Beside a prosthetic knuckle a gilt bronze track carries motor current, 7.4 V and up to 0.9 A, along the side of an aluminium foot. Design what lies between the two. Datum: the 3.02 mm spindle, x forward, z up.

The track is an arc from radius 3 to 4.9 mm, then a strip 2.4 mm wide down x = −1.6 to z = −10.5, and back along that height to x = −7.4, where it bends outward. A 0.6 mm cord rides on the foot's round top, of radius 4.1 mm, only 0.3 mm from its edge, and must not slip off sideways. It is threaded through an eye in the foot, 1 mm wide, centred on x = −4.2 and reaching down to z = −6.4. Foot and link bearing stand 0.9 mm apart. Sweat is possible. One goes on each side of every finger: 2,400 a year.

A flat piece is enough, so I laser-cut it from 0.8 mm polyester sheet, which insulates, ignores sweat and leaves 0.1 mm to the link's bearing.

The round part does two jobs. It backs the track's arc, and at a radius of 5.3 mm it stands 0.6 mm above the cord, whose outside runs at 4.1 + 0.6 = 4.7 mm. So it is also the flange that keeps the cord on the foot. The spindle hole is 3.2 mm, free of the pin.

Below, the outline follows the track: a leg from x = −3.5 to 1, then a foot 4.4 mm high that leaves 1 mm of polyester above and below the strip. The leg's rear edge stays 0.2 mm in front of the eye, so all but the eye's upper end is open for threading. The foot stops at x = −7, just short of the track's bent end. Being flat and plain, the same piece fits both sides.

The model, in OpenSCAD:

```openscad
// Insulator. Carries a track, and is the flange that keeps the tendon on the bump; it leaves the foot's eye free for threading.
// Drawn lying flat about the spindle's axis: y here is the height that the brief calls z, and the thickness runs along z.

$fn = 96;

SPINDLE_D = 3;
TANG_Z = -10.5;
EYE_X = -4.2;
EYE_W = 1;
INSULATOR_T = 0.8;
INSULATOR_R = 5.3;
TOE_X = -7.4;

eps = 0.01;
back = EYE_X + EYE_W / 2 + 0.2;

// Points of a quarter arc about centre c, from angle a to angle b.
function arc(c, r, a, b, n = $fn / 4) =
    [for (i = [0 : n]) let (t = a + (b - a) * i / n) c + r * [cos(t), sin(t)]];

module outline() {
    polygon(concat(
        [[1, 0], [back, 0]],
        arc([back - 1, TANG_Z + 2.2 + 1], 1, 0, -90),
        [[TOE_X + 0.4, TANG_Z + 2.2], [TOE_X + 0.4, TANG_Z - 2.2]],
        arc([1 - 1.5, TANG_Z - 2.2 + 1.5], 1.5, -90, 0)
    ));
}

module insulator() {
    difference() {
        linear_extrude(INSULATOR_T)
            union() {
                circle(INSULATOR_R);
                outline();
            }
        translate([0, 0, -eps])
            cylinder(h = INSULATOR_T + 2 * eps, r = SPINDLE_D / 2 + 0.1);
    }
}

insulator();
```
